Two laminate plates in a drone's body, 3 mm thick above and 4 mm below, must stay 40 mm apart where an M3 screw passes up through both and pulls the cover down. Measured on the screw's axis, each plate has a 5 mm hole; the piece between them must stay in place when the screw is taken out for service, because nobody can reach in to set it again, and it must not stand out above the upper plate, where the cover's boss rests. Each body has four, so 1,600 are needed a year.

A plain tube could slide out of line with the holes as soon as the screw came out. This spacer therefore has a pilot at each end that stands in the plate's hole: 4.9 mm in diameter for the 5 mm hole, and 2.5 mm long, so that it ends 0.5 mm below the top of the thinner plate. The plates hold it captive between them. The 0.5 mm allows for the sheet: 3 mm laminate commonly varies by 0.2 mm or more, and in a plate of 2.8 mm a pilot 2.9 mm long would stand out by 0.1 mm and lift the cover's boss. At 2.5 mm it stays below the top of any plate thicker than that.

The body between the pilots is 40 mm long and 6.5 mm in diameter. Its shoulders, 0.8 mm wide all round, set the distance and take the screw's clamping force. The bore is 3.2 mm, a close clearance for M3, and leaves 0.85 mm of wall in the pilots.

It is turned from 6061 bar. Both ends are alike, so it cannot be fitted the wrong way up. A small lead-in on each pilot helps when the upper plate is lowered over all four at once.

The part in FreeCAD (millimetres):

```python
"""Plain spacer. Its pilots stand in the two plates, so that it stays when the canopy's screw is out."""

import FreeCAD as App
import Part
from FreeCAD import Vector

BAY = 40  # between the two plates
SPACER_D = 6.5
SPACER_PILOT = (4.9, 2.5)  # diameter, and length, which stays below the top of a thin 3 mm plate
BOARD_HOLE = 3.2


def upright_section(points):
    """Half section of a turned piece along z, from (z, diameter) pairs."""
    corners = [Vector(d / 2, 0, z) for z, d in points]
    return Part.Face(Part.makePolygon(corners + corners[:1]))


pilot, length = SPACER_PILOT
low = [(-length, BOARD_HOLE), (-length, pilot - 0.6), (0.3 - length, pilot), (0, pilot), (0, SPACER_D)]
section = upright_section(low + [(BAY - z, d) for z, d in reversed(low)])
spacer = section.revolve(Vector(0, 0, 0), Vector(0, 0, 1), 360)

result = spacer
Part.show(result)
```
